A robot's head nods ±20 degrees on a pivot in its neck, between two side plates whose inner faces are 38 mm apart. From the pivot, with x to the rear and z up, each plate takes a flanged bush of 16 mm outside diameter at the origin. A worm drive fixes to it by M5 screws at (27.7, 0.5) and (21.6, 17.4) and 4 mm dowels at (24.67, 8.98) and (18.85, 24.95). The head's frame fixes by M4 screws at x = 12, z = 124 and 138. The dowels set the worm's centre distance of 26.25 mm, so their holes must lie true to 0.04 mm. The drive's peak is 4 N m, shared by both plates. Supply 120 a year.

Position matters more than strength here, so the plate is a flat 4 mm piece of 6061 aluminium. A laser cuts the outline and the screw holes. The bush's seat and both dowel holes are then drilled and reamed in one jig, because a laser-cut edge would not hold 0.04 mm.

The lower end is broad enough to surround the bush and the drive's four holes, with 4.5 mm left outside the outermost screw. Above that the plate narrows to a leg 18 mm wide at the top, centred on the M4 screws at x = 12.

Half the peak torque bends the leg with 2,000 / 213 = 9 MPa at a screw hole, so 4 mm is ample. The thickness gives the bush a press fit of useful length.

The outline has no handed features, so one plate fits either side.

The part in OpenSCAD (millimetres):

```openscad
// Head plate. The pivot is the origin, x points to the rear and y down, so the brief's z is -y here.

$fn = 96;

KNUCKLE = 12;  // the pivot lies this far in front of the head's middle
CLEAR_4 = 4.5;
CLEAR_5 = 5.5;
SLIP = 0.02;
WORM_MODULE = 1.25;
WORM_D = 15;
SMALL_TEETH = 30;
SMALL_CENTRES = (WORM_D + WORM_MODULE * SMALL_TEETH) / 2;
BLOCK_SCREW_Z = 9;
BLOCK_DOWEL_Z = [0, -17];
DOWEL_D = 4;
PLATE_T = 4;
BUSH_D = 16;
HEAD_FRAME_SCREWS = [124, 138];  // above the tilt axis
TILT_LEAN = 20;  // the tilt motor leans forward

// Round holes in the sketch.
module holes(d, spots) {
    for (spot = spots) translate(spot) circle(d = d);
}

function xy(c) = [c[0], c[1]];
function unit(v) = v / norm(v);

// Points of the arc that rounds corner p between the directions d (in) and e (out).
function corner_arc(p, d, e, radius) =
    let (
        turn = atan2(cross(d, e), d * e),
        side = sign(turn),
        heading = atan2(d[1], d[0]),
        centre = p - d * radius * tan(abs(turn) / 2) + side * radius * [-d[1], d[0]],
        steps = max(2, ceil($fn * abs(turn) / 360))
    )
    [for (i = [0 : steps])
        let (a = heading + turn * i / steps)
        centre + side * radius * [sin(a), -cos(a)]];

// An outline through corners [x, y, radius].
module rounded(corners) {
    n = len(corners);
    polygon([
        for (i = [0 : n - 1])
            let (
                p = xy(corners[i]),
                before = xy(corners[(i + n - 1) % n]),
                after = xy(corners[(i + 1) % n])
            )
            each corner_arc(p, unit(p - before), unit(after - p), corners[i][2])
    ]);
}

function block_holes(centres, lean = 0, heights = [BLOCK_SCREW_Z, -BLOCK_SCREW_Z]) =
    [for (z = heights) [centres * cos(lean) + z * sin(lean), z * cos(lean) - centres * sin(lean)]];

function elbow_plate_corners(foot, half, edge) = [
    [-13, 16, 13],
    [-13, -5, 13],
    [KNUCKLE - 12, -38, 20],
    [KNUCKLE - half, foot, 5],
    [KNUCKLE + half, foot, 5],
    [KNUCKLE + 15, -45, 20],
    [edge, -16, 10],
    [edge, 16, 6]
];

corners = elbow_plate_corners(-HEAD_FRAME_SCREWS[1] - 7, 9, 35);
centres = SMALL_CENTRES;
lean = TILT_LEAN;
small = [for (z = HEAD_FRAME_SCREWS) [KNUCKLE, -z]];

module plate() {
    linear_extrude(height = PLATE_T)
        difference() {
            rounded(corners);
            holes(BUSH_D, [[0, 0]]);
            holes(DOWEL_D + SLIP, block_holes(centres, lean, BLOCK_DOWEL_Z));
            holes(CLEAR_5, block_holes(centres, lean));
            holes(CLEAR_4, small);
        }
}

plate();
```
